We need a tyre that pulls a robot vacuum over carpet, wet tile and 20 mm door sills without hammering on hard floors. The robot counts distance on an outer radius of 35 mm, and a fixed guard stands at 37.4 mm.

It goes on a rigid hub 56 mm across and 20 mm wide, which narrows by 0.1 mm a side from mid-width to each edge. At mid-width the hub has a bead 0.8 mm high and 2.4 mm wide. From there to the back edge run 18 evenly spaced keys, 1.4 mm wide and about 0.75 mm high. The tyre must stay on without glue under 20 N of load and 0.69 N·m of torque. The moulder's tools open along the axle only, with no side slides. Make 200,000 a year.

TPE can be injection moulded and is soft enough to strip off a core, so the groove for the bead needs no moving tool parts. At mid-width the bore is 0.4 mm a side smaller than the hub and grips with 1.4% stretch. The drafts of bore and hub ease that to about 0.2 mm and 0.7% at the side faces. Passing the bead takes 28.8 / 27.6, about 4%. Slots take the hub's keys.

For sills and carpet there are two rows of 18 lugs, 3.5 mm high and 5.3 mm long at the tip. The rows are staggered by 10°, so a fresh lug lands every 10° of roll. Under each lug two L-shaped cells, 7 mm deep from the side face, leave a web about 1 mm thick between them. They let the lug sink and soften its landing.

The mould parts between the rows, at mid-width. Each half forms one row with its cells, and everything but the bead's groove drafts toward the side faces.

The model, in build123d:

```python
"""Tyre. The axle runs along z; mid-width lies at z = 11.5 and the hub's back edge at z = 1.5."""

import math
from build123d import *

def polar(radius, angle, centre=(0, 0)):
    return centre[0] + radius * math.cos(math.radians(angle)), centre[1] + radius * math.sin(math.radians(angle))


def slope(angle):
    return math.tan(math.radians(angle))


DRAFT = 0.6
LEAD_IN = 0.3
TYRE_R = 35
TREAD_R = 31.5  # floor between the lugs
TYRE_W = 20
TYRE_MID = 11.5
TYRE_GRIP = 0.4  # its bore is so much smaller than the hub, a side
LUGS = 18  # in each of two staggered rows
LUG_TIP, LUG_FOOT, LUG_FILLET = 5.3, 6.5, 0.5
CELL = [(29.2, 1), (29.2, 6.9), (30.3, 6.9), (30.3, 3.5), (31.8, 2.9), (31.8, 0.9)]  # L-shaped cushion cell: radius, degrees from the lug's middle
CELL_FILLET = 0.3
CELL_DEPTH = 7
HUB_R = 28
HUB_FRONT, HUB_BACK = TYRE_MID + TYRE_W / 2, TYRE_MID - TYRE_W / 2
BEAD_W, BEAD_H = 2.4, 0.8  # ring that keeps the tyre from walking off
KEY_W = 1.4  # ribs that drive the tyre, as many as the lugs in one row


def level(z):
    return Plane.XY.offset(z)


def drafted(sketch, start, end, angle=DRAFT, end_r=0):
    """The sketch, drawn from level start up or down to level end; it narrows by the draft, and its far edge may be rounded."""
    root = Plane((0, 0, start), z_dir=(0, 0, end - start))
    prisms = []
    for region in sketch.faces():
        with BuildPart() as prism:
            extrude(level(start) * region, abs(end - start), dir=root.z_dir)
            draft(prism.faces().filter_by(lambda face: abs(face.normal_at().Z) < 0.5), root, angle)
            if end_r:
                fillet(prism.faces().sort_by(Axis(root.origin, root.z_dir))[-1].edges(), end_r)
        prisms.append(prism.solid())
    return Part(prisms)


def corners_near(sketch, *spots):
    return [sketch.vertices().sort_by_distance((*spot, 0))[0] for spot in spots]


bore, lean = HUB_R - TYRE_GRIP, slope(DRAFT) * TYRE_W / 2
with BuildSketch() as row:
    with PolarLocations(0, LUGS):
        Polygon((TREAD_R - 0.5, -LUG_FOOT / 2), (TYRE_R + 0.1, -LUG_TIP / 2), (TYRE_R + 0.1, LUG_TIP / 2), (TREAD_R - 0.5, LUG_FOOT / 2), align=None)
    Circle(TREAD_R)
    Circle(TYRE_R, mode=Mode.INTERSECT)
    fillet(row.vertices().filter_by(lambda v: abs(v.Y) > 0.01), LUG_FILLET)
with BuildSketch() as cell:
    Polygon(*[polar(*corner) for corner in reversed(CELL)], align=None)
    fillet(corners_near(cell, polar(*CELL[3])), 0.8)
    fillet(corners_near(cell, *(polar(*corner) for corner in CELL[:3] + CELL[4:])), CELL_FILLET)
with BuildPart() as cells:  # a pair under one lug
    add(drafted(cell.sketch, HUB_FRONT, HUB_FRONT - CELL_DEPTH))
    mirror(about=Plane.XZ)
with BuildPart() as front_row:
    add(drafted(row.sketch, TYRE_MID, HUB_FRONT))
    with PolarLocations(0, LUGS):
        add(cells.part, mode=Mode.SUBTRACT)
with BuildPart() as tyre:
    add(front_row.part)
    add(front_row.part.mirror(level(TYRE_MID)), rotation=(0, 0, 180 / LUGS))
    # Bore, with the groove for the hub's bead and the slots for its keys
    with BuildSketch(Plane.XZ):
        with BuildLine():
            Polyline(
                (0, HUB_FRONT), (bore + lean + LEAD_IN, HUB_FRONT), (bore + lean, HUB_FRONT - LEAD_IN),
                (bore, TYRE_MID + BEAD_W / 2 + 0.1), (bore + BEAD_H, TYRE_MID + BEAD_W / 2 - BEAD_H / 2),
                (bore + BEAD_H, TYRE_MID - BEAD_W / 2), (bore, TYRE_MID - BEAD_W / 2),
                (bore + lean, HUB_BACK + LEAD_IN), (bore + lean + LEAD_IN, HUB_BACK), (0, HUB_BACK), close=True)
        make_face()
    revolve(axis=Axis.Z, mode=Mode.SUBTRACT)
    with BuildSketch(level(HUB_BACK)):
        with PolarLocations(bore - 0.05, LUGS):
            Rectangle(2 * (BEAD_H + lean), KEY_W + 2 * lean)
    extrude(amount=TYRE_W / 2 - BEAD_W / 2, taper=DRAFT, mode=Mode.SUBTRACT)

result = tyre.part
```
